Carry a tracking glove's controller board on the forearm, removable by hand. From the centre of its back face (x along it, y off the arm, z to the hand), the board is 44 x 18 x 1.6 mm. A mini-B socket about 4 high sits on the back, opening at x = -23; pin tails stand out 1.4 along y = ±7.6. Plugs fill the front's lower edge between x = -19.5 and 19.5, a pin header fills its upper edge between x = -19.1 and 19.1 and up to y = 8.9, and a power light on the back at (-11.5, -2.7) must be seen. The skin, of 35 radius, crowns at x = -11.7, y = -11.5 and falls 16° toward the hand. A strap 10 wide and 1.5 thick goes round the arm. The USB lead may be tugged with 10 N from any side, and its plug pushed in with 35 N.

A tug on the lead should pass from the board into the strap, so one PLA piece joins them. The board's lower corners stand in two seats 2 mm deep, whose front lips lean out by 20°. It goes in tilted and swings upright under a hood, where a 0.6 barb catches the corner over the socket. That is the end where the tugs arrive.

The hood is 1.8 thick, covers only the socket's half, and is open at the end for the plug. A 3 mm hole shows the light. Between the seats the rail is cut back for pin tails and plugs.

The sole follows the 35 radius and the 16° slope. The strap runs through a closed tunnel of 11 by 2, so the pull doesn't hang on glue.

It is printed solid, standing on the socket's end. Hood and barb then spring along the layers, and the tunnel rises as plain walls. A sideways tug still loads the layers' bond, which needs a pull test. Pushing the plug in loads it more: the seat far from the socket takes the 35 N, and the rail is stretched across its layers. The test must therefore also pull that seat outward along the rail with 35 N.

The model, in build123d:

```python
"""Board clip."""

import math
from build123d import *

LEAD_IN = 0.4
BOARD_L = 44
BOARD_W = 18
BOARD_T = 1.6
LIGHT_AT = (-11.45, -2.7)  # the power light on the far side
CLIP_PLAY, CLIP_END_PLAY, CLIP_END_WALL, CLIP_ROUND, CLIP_SWING = 0.3, 0.2, 1.2, 1, 20
CLIP_END = BOARD_L / 2 + CLIP_END_PLAY + CLIP_END_WALL
RAIL_T, RAIL_BACK, RAIL_FRONT, TAIL_ROOM = 4.5, -4, 3.9, 2.4
SEAT_X, SEAT_H, LAND_H = 19.8, 2, 1.5
HOOD_T, HOOD_BACK, HOOD_KNEE, HOOD_BARB, LIGHT_HOLE = 1.8, -5.2, 3.6, 0.6, 3  # its end is open for a USB mini-B plug
SADDLE_Y, SADDLE_TILT, SADDLE_R, SADDLE_L, SADDLE_WALL = -11.5, 16, 35, 17.3, 1.2
STRAP_AT, STRAP_TUNNEL = 10.2, (11, 2)  # along the saddle; width, height
SADDLE = Pos(-CLIP_END / 2, SADDLE_Y) * Rot(X=SADDLE_TILT)  # in the clip, on the crown of its sole: y away from the skin, z toward the hand

floor, roof, front, end = -BOARD_W / 2, BOARD_W / 2 + CLIP_PLAY, BOARD_T + CLIP_PLAY, CLIP_END - CLIP_END_WALL
land, barb, lean = BOARD_W / 2 - LAND_H, BOARD_W / 2 - HOOD_BARB, SEAT_H * math.tan(math.radians(CLIP_SWING))
usb_end, seat, arm = Plane.ZY.offset(CLIP_END), CLIP_END - SEAT_X, (0, -SADDLE_R)
with BuildPart() as clip:
    with BuildSketch(Plane(SADDLE)):  # the saddle follows the forearm
        with Locations(arm):
            Circle(SADDLE_R + 2 * SADDLE_WALL + STRAP_TUNNEL[1])
            Circle(SADDLE_R, mode=Mode.SUBTRACT)
        Rectangle(CLIP_END, SADDLE_R, mode=Mode.INTERSECT)
    extrude(amount=-SADDLE_L)
    chamfer(clip.edges(), LEAD_IN)
    with BuildSketch(Plane.ZY) as rail:
        with Locations((RAIL_BACK, floor - RAIL_T)):
            Rectangle(RAIL_FRONT - RAIL_BACK, RAIL_T + SEAT_H, align=(Align.MIN, Align.MIN))
        fillet(rail.vertices().group_by(Axis.Y)[0], CLIP_ROUND)
    extrude(amount=CLIP_END, both=True)
    chamfer(clip.faces().sort_by(Axis.X)[-1].edges(), LEAD_IN)
    with BuildSketch(Plane.ZY) as hood:
        Polygon((HOOD_BACK, floor), (BOARD_W, floor), (BOARD_W, roof), (HOOD_BACK + HOOD_KNEE, roof), (HOOD_BACK, roof - HOOD_KNEE), align=None)
        room = fillet(hood.vertices().filter_by(lambda v: v.X < 0 < v.Y), CLIP_ROUND)
        offset(amount=HOOD_T)
        add(room, mode=Mode.SUBTRACT)
        with Locations((front, floor)):
            Rectangle(BOARD_L, BOARD_L, align=(Align.MAX, Align.MIN), mode=Mode.INTERSECT)
    extrude(amount=CLIP_END)
    with BuildSketch(Plane(SADDLE)), Locations(arm):  # the sole runs on under the rail
        Circle(SADDLE_R)
    extrude(amount=SADDLE_L, both=True, mode=Mode.SUBTRACT)
    with BuildSketch(Plane(SADDLE).offset(-STRAP_AT)), Locations(arm):  # strap tunnel
        Circle(SADDLE_R + SADDLE_WALL + STRAP_TUNNEL[1])
        Circle(SADDLE_R + SADDLE_WALL, mode=Mode.SUBTRACT)
    extrude(amount=STRAP_TUNNEL[0] / 2, both=True, mode=Mode.SUBTRACT)
    with BuildSketch(Plane.ZY):  # the groove for the board's edge; its lip leans out, so that the board goes in tilted
        Polygon((0, floor), (front, floor), (front + lean, floor + SEAT_H), (0, floor + SEAT_H), align=None)
    extrude(amount=end, both=True, mode=Mode.SUBTRACT)
    with BuildSketch(Plane.XY.offset(-TAIL_ROOM)):  # room for the headers and their tails; the far seat rises at 45 degrees, and needs no support
        Polygon((-SEAT_X, floor), (SEAT_X, floor), (CLIP_END, floor + seat), (-SEAT_X, floor + seat), align=None)
    extrude(amount=TAIL_ROOM + RAIL_FRONT, mode=Mode.SUBTRACT)
    with BuildSketch(Plane.XZ):  # room for the plugs
        Polygon((-SEAT_X, front), (SEAT_X, front), (SEAT_X + RAIL_FRONT - front, RAIL_FRONT), (-SEAT_X, RAIL_FRONT), align=None)
    extrude(amount=BOARD_W, mode=Mode.SUBTRACT)
    with BuildSketch(usb_end):  # the land behind the board's upper corner, and the barb before it
        Polygon((0, land), (0, roof), (HOOD_BACK + HOOD_KNEE, roof), (HOOD_BACK + HOOD_KNEE - roof + land, land), align=None)
        Polygon((front, barb), (front + LEAD_IN, barb), (RAIL_FRONT, roof), (RAIL_FRONT, roof + LEAD_IN), (front + LEAD_IN, roof + HOOD_T), (front, roof + HOOD_T), align=None)
    extrude(amount=-seat)
    with BuildSketch(usb_end):  # the end wall between them
        Polygon((0, land), (front, land), (front, roof), (0, roof), align=None)
    extrude(amount=-CLIP_END_WALL)
    with BuildSketch(Plane.XY.offset(HOOD_BACK)), Locations(LIGHT_AT):
        Circle(LIGHT_HOLE / 2)
    extrude(amount=-HOOD_T, mode=Mode.SUBTRACT)

result = clip.part
```
